A robot joint has a gap through which its screws are tightened. A loose plastic sleeve covers the gap, and this part holds the sleeve in place.

Datum: the housing's front edge, z forward.

- The housing is 114 mm across there.
- A steel seat, 111 mm in diameter, runs from z = 0.5 to 6.3 mm.
- The sleeve's rear face is at z = 7.2 mm when its front touches the rim of the turning neighbour. It is 111.7 mm inside and 114.7 mm outside.
- The sleeve should press lightly on that rim, so that it seals while the joint turns, up to 150°/s.
- A technician takes the part off by hand, slides the sleeve back into its place, and later refits it.
- Splashes and frying oil. 4,000 a year.

One part has to act as spring, spacer and seal, and still come off by hand. A plain rubber ring does all of that. NBR bears the frying oil, and it is moulded because the ring needs a true width.

The width does the sealing. The room is 7.2 mm long and the band 7.6 mm, so it is squeezed by 0.4 mm and pushes the sleeve against the turning rim. It can follow as the sleeve wears.

The bore is 109.8 mm on a 111 mm seat. That stretch of about 1% holds the band without glue or a clip, and a fingertip can still lift it. Outside it is moulded to 114 mm, and once stretched on it stands about 0.6 mm proud of the housing. The edges have 0.3 mm chamfers.

The model, in FreeCAD:

```python
"""Shoulder band."""

import FreeCAD as App
import Part
from FreeCAD import Vector

HEX_WASHER = {3: (6, 0.6), 4: (8, 0.8)}  # ISO 10673 S, captive: diameter, thickness
SPANNER_GAP = {3: 4.7, 4: 5}  # an open spanner is 4 thick
SPIGOT = 3  # an output flange enters its neck so far
RING_WALL = 1.5  # sliding rings and bands
BAND_STRETCH = 1.2
BAND_SQUEEZE = 0.4  # a band is so much wider than its room

d = 114  # collar and neck
screw = 4  # thread of coupling and gear screws

r = d / 2
land_r = r - RING_WALL  # ring and band lie on this
engaged = screw + 2  # a coupling screw's thread
plate = engaged - HEX_WASHER[screw][1]  # keyhole plate
gap = SPANNER_GAP[screw]


def half_section(points):
    """The face to revolve about z, through (r, z)."""
    corners = [Vector(x, 0, z) for x, z in points]
    return Part.Face(Part.makePolygon(corners + corners[:1]))


def ring_outline(inner, outer, low, high, edge):
    """A ring's section between two radii, with chamfered corners."""
    return [(inner + edge, low), (outer - edge, low), (outer, low + edge), (outer, high - edge), (outer - edge, high), (inner + edge, high), (inner, high - edge), (inner, low + edge)]


band_width = plate + gap - SPIGOT + BAND_SQUEEZE


def make_joint_band():
    """Drawn as moulded: smaller than the land onto which it is stretched, and wider than the room between housing and sliding ring."""
    section = half_section(ring_outline(land_r - BAND_STRETCH / 2, r, 0, band_width, 0.3))
    return section.revolve(Vector(0, 0, 0), Vector(0, 0, 1), 360)


result = make_joint_band()
Part.show(result)
```
